The chamber of an analytical balance is loaded from above through a sliding door, which is yours. It must be clear, stay clear when wiped with 70% ethanol, and hold no static charge that would disturb the weighing.

Take y rearward from the housing's middle. The door lies on the rim of an opening 145 mm wide, from y -39 to 111.5. A roof over its edges is 3.5 mm above the rim. Guides stand 154.4 mm apart, with a stop for the front edge at y -44. The surrounding frame ends at y 139.

The door slides rearward, over a rail at y 136.5, and should clear at least 100 mm with less than 3 N. Its knob is clamped between two discs of 18 mm, with a 5.6 mm spigot through the door. The lower disc hangs inside the opening and stops against its rear edge.

We build 3,000 balances a year with one door each.

Acrylic would scratch and hold charge, so the door is float glass, cut, ground on its edges and drilled.

At 3 mm it has 0.5 mm of air under the roof. At 153 mm wide it has 0.7 mm at each guide and still laps the opening by 4 mm a side. It is 174 mm long, from the stop to y 130, which covers the opening and stays inside the frame.

The 6 mm hole is 18 mm behind the front edge. The lower disc then clears the opening's front edge by 4 mm when shut, and travels 128.5 mm before it meets the rear one. That clears 123.5 mm.

The glass weighs 200 g, or 2 N. Fully open, its middle is 35 mm behind the rail, so the front edge presses up on the roof with 2 x 35 / 52 = 1.3 N and the rail carries 3.3 N. With friction of 0.35 the drag is about 0.35 x 4.6 = 1.6 N. With a little more for the guides I expect 1.8 N, under the 3 N allowed.

The model, in build123d:

```python
"""Top door, drawn about its own middle, with its underside at z = 0 and y rearward. When it is shut, that middle lies at y 43 of the housing."""

from build123d import *

DECK_Z = 90
GLASS = 3
KNOB_HOLE = 6
HEAD_ROOM = 0.75
DOOR_Y = (-41.5, 127)
TRACK_Z = 85
PANES = {"front": (-50.5, 149), "rear": (123, 143)}  # y, width
GROOVE_TOP = 310.5
GLIDE = (3, 40, 0.25)
LID_W = 153
LID_Y = (-44, 130)
KNOB_Y, KNOB_Z, LID_KNOB_Y = -22, 159, -26
FLOOR_T = 1
FLOOR_Z = DECK_Z - FLOOR_T


def plate(size, thickness, radius, holes=(), d=3.2):
    with BuildPart() as piece:
        with BuildSketch():
            RectangleRounded(*size, radius)
            if holes:
                with Locations(*holes):
                    Circle(d / 2, mode=Mode.SUBTRACT)
        extrude(amount=thickness)
    return piece.part


PANE_H, DOOR_H = GROOVE_TOP - HEAD_ROOM - FLOOR_Z, GROOVE_TOP - GLIDE[2] - HEAD_ROOM - TRACK_Z
GLASSES = {  # size, and the knob's hole from the middle
    "front": ((PANES["front"][1], PANE_H), []),
    "rear": ((PANES["rear"][1], PANE_H), []),
    "door": ((DOOR_Y[1] - DOOR_Y[0], DOOR_H), [(KNOB_Y - sum(DOOR_Y) / 2, KNOB_Z - TRACK_Z - DOOR_H / 2)]),
    "lid": ((LID_W, LID_Y[1] - LID_Y[0]), [(0, LID_KNOB_Y - sum(LID_Y) / 2)]),
}
GLASS_R = 1
name = "lid"

result = plate(GLASSES[name][0], GLASS, GLASS_R, GLASSES[name][1], KNOB_HOLE)
```
